This panel closes the service opening of a test press's cabinet and has to lift off once its lock is turned and its wire stay and earth wire are off. The opening is 616 mm wide and 632 mm high, from the top of a sill to a lintel. Measured back from the cabinet's front face, the lintel has a lip at 20 mm that hangs down 13 mm. The sill has two slots 32 mm wide, 200 mm either side of the middle, open from 22.2 to 27.4 mm back. A quarter-turn lock, 19 mm in diameter with flats 16 mm apart at its sides, sits 602 mm above the sill; its cam hooks behind the lip. The panel leans out by 10 degrees before it is lifted away. It meets dust and oily hands, and 300 are made a year.

At 612 x 630 mm the panel leaves 2 mm at each side and at the top. It is 2 mm DC01 sheet, laser-cut and folded into a shallow pan, with the corners welded and dressed before powder coating. The flanges stiffen the large face. They are 20 mm deep, so the top one stops on the lintel's lip while the front stays flush.

The bottom flange rests on the sill. Two 30 mm wide tabs continue from it to 26 mm behind the face and turn down, reaching 15 mm below the sill's top. In a 5.2 mm slot a 2 mm tab has room to tilt, so the tabs act as a hinge and then lift out; no separate hinge is needed.

The lock's hole is 19.3 mm across with flats 16.3 mm apart, which keeps the lock from turning with its key.

CAD program (CadQuery, mm):

```python
"""Front panel, from the middle of its front face: y is up and z points out of the cabinet.

The sill's top is at y = -315. SILL_Z, LINTEL_Z and LOCK_Z are heights above the floor.
"""

import cadquery as cq

T = 2
BEND = 2
WINDOW_W, SILL_Z, LINTEL_Z = 616, 55, 687
PANEL_W, PANEL_H, PANEL_DEEP = WINDOW_W - 4, LINTEL_Z - SILL_Z - 2, 20
TAB_X = 200
TAB_W = 30
TAB_DEEP = 25
LOCK_FLATS = 16
PANEL_Z, LOCK_Z = SILL_Z + PANEL_H / 2, 657


def channel(plane, axis, across, length, h):
    """Sheet with two flanges folded down, running along the axis."""
    outer = (
        cq.Workplane(plane)
        .center(0, -h / 2)
        .rect(across, h)
        .extrude(length / 2, both=True)
        .edges(f"|{axis} and >Z")
        .fillet(BEND + T)
    )
    inner = (
        cq.Workplane(plane)
        .center(0, -(h + T) / 2)
        .rect(across - 2 * T, h - T)
        .extrude(length / 2, both=True)
        .edges(f"|{axis} and >Z")
        .fillet(BEND)
    )
    return outer.cut(inner)


def pan(w, d, h):
    """A sheet with four flanges folded down; they lap at the corners."""
    edge = BEND + T  # the corners are welded shut and dressed
    x, y = (w - T) / 2, (d - T) / 2
    walls = cq.Workplane("XY", origin=(0, 0, -h))
    front_back = walls.pushPoints([(0, -y), (0, y)]).rect(w, T).extrude(h - edge)
    sides = walls.pushPoints([(-x, 0), (x, 0)]).rect(T, d - 2 * T - 0.4).extrude(h - edge)
    return (
        channel("XZ", "Y", w, d - 2 * edge, h)
        .union(channel("YZ", "X", d, w - 2 * edge, h))
        .union(front_back)
        .union(sides)
    )


low = -(PANEL_H - T) / 2
inside, outside = low - T / 2, low + T / 2
top, bottom = -TAB_DEEP + T / 2, -TAB_DEEP - T / 2

tab = (
    cq.Workplane("YZ")
    .moveTo(inside, -PANEL_DEEP)
    .lineTo(inside, top + BEND)
    .tangentArcPoint((inside - BEND, top), relative=False)
    .lineTo(low - 16, top)
    .lineTo(low - 16, bottom)
    .lineTo(inside - BEND, bottom)
    .tangentArcPoint((outside, top + BEND), relative=False)
    .lineTo(outside, -PANEL_DEEP)
    .close()
    .extrude(TAB_W / 2, both=True)
)

# the lock's double-D hole
lock = cq.Workplane("XY", origin=(0, LOCK_Z - PANEL_Z, 0))
lock_hole = lock.circle(19.3 / 2).extrude(-T).intersect(
    lock.rect(LOCK_FLATS + 0.3, 20).extrude(-T)
)

result = pan(PANEL_W, PANEL_H, PANEL_DEEP)
for x in (-TAB_X, TAB_X):
    result = result.union(tab.translate((x, 0, 0)))
result = result.cut(lock_hole)
```
